- Holds a robot's cable bundle where it passes an oval hand window in the hollow lower arm. 200 a year.
- Datum: the window's centre. The window is 78 wide and 134 high, in a wall about 12 thick.
- Two M6 threads in the wall's outer face, 89 below the centre and 22 to each side.
- The bundle runs up inside the arm, its middle about 59 behind that outer face. It has eight lines of up to 10 mm, 37 across together.
- A slit rubber grommet surrounds it: 40 bore, with a groove 50 across and 3 wide.
- Any one cable must come out sideways, without its plug being taken off.
- The arm swings at 100°/s, in oily air.

The screws are outside the wall and the cables inside it, so the bracket has to reach in through the window. A strip of 3 mm S235, cut by laser and bent once through 90°, does that. The thickness is what the grommet's groove takes.

It is 64 mm wide, which leaves about 3 mm to each side where it passes the window's rounded lower end. The first leg lies on the wall with two 6.6 mm holes. The second leg, 90 mm long, goes in square to the wall and carries a 50 mm eye, 56 mm along it, at the bundle's middle.

A 12 mm slot runs from the eye to the strip's free end. The thickest line is 10 mm, so each can be slipped out through slot and slit grommet alone. The blank is tumbled, so that no sharp edge meets a cable, then powder-coated.

The part in CadQuery (millimetres):

```python
"""Arm cable bracket. The origin lies on the wall's outer face, 103 below the window's centre; +X points up the arm, and +Z out from the wall."""

import math
import cadquery as cq

CLEARANCE = {3: 3.4, 4: 4.5, 5: 5.5, 6: 6.6, 8: 9, 10: 11, 12: 13.5, 16: 17.5}

ARM_WINDOW = (-90, 487, 78, 134)  # x, z, width, height
ARM_BRACKET_SCREWS = ((-112, 398), (-68, 398))
LARGE_GROMMET = (50, 40, 3)

ARM_BRACKET_Z = 384

thick, width = 3, 64  # the bend's inside radius is the thickness
legs = (56, 90)
slot = 12
eye = 56  # from the start of the second leg

# The bent strip, from its side
x_in, x_out = legs[0] + thick, legs[0] + 2 * thick
z_end = -thick - legs[1]
diagonal = math.sqrt(0.5)
strip = (
    cq.Workplane("XZ")
    .moveTo(0, 0)
    .lineTo(legs[0], 0)
    .threePointArc((legs[0] + thick * diagonal, -thick + thick * diagonal), (x_in, -thick))
    .lineTo(x_in, z_end)
    .lineTo(x_out, z_end)
    .lineTo(x_out, -thick)
    .threePointArc((legs[0] + 2 * thick * diagonal, -thick + 2 * thick * diagonal), (legs[0], thick))
    .lineTo(0, thick)
    .close()
    .extrude(width / 2, both=True)
)

# Screw holes in the first leg
screws = [(z - ARM_BRACKET_Z, ARM_WINDOW[0] - x) for x, z in ARM_BRACKET_SCREWS]
strip = (
    strip.copyWorkplane(cq.Workplane("XY"))
    .pushPoints(screws)
    .circle(CLEARANCE[6] / 2)
    .cutThruAll()
)

# Cable eye in the second leg, open to the strip's end
slot_length = legs[1] + 1 - eye
result = (
    strip.copyWorkplane(cq.Workplane("YZ", origin=(x_in, 0, -thick - eye)))
    .circle(LARGE_GROMMET[0] / 2)
    .cutThruAll()
    .copyWorkplane(cq.Workplane("YZ", origin=(x_in, 0, -thick - eye)))
    .center(0, -slot_length / 2)
    .rect(slot, slot_length)
    .cutThruAll()
)
```
